This gear drives the shaft that turns a robot's tool flange; it meshes with an idler of 66 teeth, module 1.5, on an axis 91.45 mm away, and both lie in the same 12 mm of width. The shaft has a DIN 5480 spline, 15 × 0.8 × 17, and clamps the gear between a 20 mm spacer and a 22 mm end washer, with 38 N·m at the peak and 250 rpm in oil. Directly behind the gear, five M5 screws with 9 mm washers stand at 51.4° steps on a 51 mm circle about the same axis, and they must be put in and tightened after the gear is on its shaft; 1,500 gears a year are required.

The distance and the idler fix 56 teeth, 87 mm across the tips. At the peak they carry 38 N·m / 42 mm = 0.9 kN, about 120 MPa at the root, so the full 12 mm width is ample and the gear can stay a plain disc.

Seven 14 mm holes go through it on the 51 mm circle, at the screws' own 51.4° step. All five screws and their washers pass at one setting of the gear, and two holes stay unused. The holes leave 7.6 mm of rim under the teeth, and a hub wider than the end washer.

A key would cut deep into so thin a shaft. The broached spline spreads the torque over 17 teeth, at about 37 MPa if all share it, or 55 MPa if two thirds do. Its fit is tight, to keep play out of the tool flange.

The gear is turned from 16MnCr5 bar, drilled, broached, hobbed and case-hardened. The gear teeth's flanks are then ground.

The part in CadQuery (millimetres):

```python
"""J6 gear."""

import math
import cadquery as cq


def polar(r, degrees):
    return r * math.cos(math.radians(degrees)), r * math.sin(math.radians(degrees))


MODULE = 1.5
THINNED = 0.02  # its share of the mesh's backlash, in modules
LEAD_IN = 0.5
EAR_TEETH = 56
START, END = 68, 80
HUB_CIRCLE = 51
DRIVER_HOLES = 14  # the five M5 screws behind the gear go in through these
SPLINES = 17
SPLINE_R = 7.05
SPLINE_THICK = 1.25
J6_BORE = 13.4


def across_z(z):
    return cq.Workplane("XY", origin=(0, 0, z))


def half_tooth(module, count, r, thinner):
    """Half the angle that a 20 degree involute tooth takes at a radius."""
    pitch_r = module * count / 2
    pitch_roll, roll = (math.acos(min(1, pitch_r * math.cos(math.radians(20)) / at)) for at in (pitch_r, r))
    return math.degrees((math.pi * module / 2 - thinner) / 2 / pitch_r + math.tan(pitch_roll) - pitch_roll - math.tan(roll) + roll)


def toothed(module, count, start, end):
    """A prism with involute teeth; a tooth stands on +x."""
    pitch_r, backlash = module * count / 2, round(module * THINNED, 3)
    root, top, step = pitch_r - 1.25 * module, pitch_r + 1.05 * module, 360 / count
    foot = max(pitch_r * math.cos(math.radians(20)), pitch_r - module)

    def flank(middle, side):
        points = []
        for r in (root, foot, pitch_r + 0.1 * module, top):
            half = half_tooth(module, count, r, backlash)
            if r == root:
                half += math.degrees(0.15 * module / r)
            points.append(polar(r, middle + side * half))
        return points

    profile = across_z(start).moveTo(*flank(0, -1)[0])
    for k in range(count):
        up, down = flank(k * step, -1), flank(k * step, 1)[::-1]
        if k:
            profile = profile.lineTo(*up[0])
        profile = (
            profile.lineTo(*up[1])
            .threePointArc(up[2], up[3])
            .lineTo(*down[0])
            .threePointArc(down[1], down[2])
            .lineTo(*down[3])
        )
    return profile.close().extrude(end - start)


def spline_corners():
    """The spline's teeth, with 30 degree flanks, from the shaft's root to the hub's; one stands on +x."""
    flank = [(SPLINE_R + above, SPLINE_THICK / 2 - above * math.tan(math.radians(30))) for above in (-0.55, 0.45)]
    tooth = [(x, -y) for x, y in flank] + flank[::-1]
    return [
        polar(math.hypot(x, y), math.degrees(math.atan2(y, x)) + 360 * k / SPLINES)
        for k in range(SPLINES)
        for x, y in tooth
    ]


blank = (
    across_z(START)
    .circle(MODULE * (EAR_TEETH + 2) / 2)
    .circle(J6_BORE / 2)
    .extrude(END - START)
    .edges("%CIRCLE")
    .chamfer(LEAD_IN)
)
spline = across_z(START).polyline(spline_corners()).close().extrude(END - START)

gear = (
    blank.intersect(toothed(MODULE, EAR_TEETH, START, END))
    .cut(spline)
    .faces(">Z")
    .workplane(origin=(0, 0, END))
    .polarArray(HUB_CIRCLE / 2, 180, 360, 7)
    .hole(DRIVER_HOLES)
)

result = gear
```
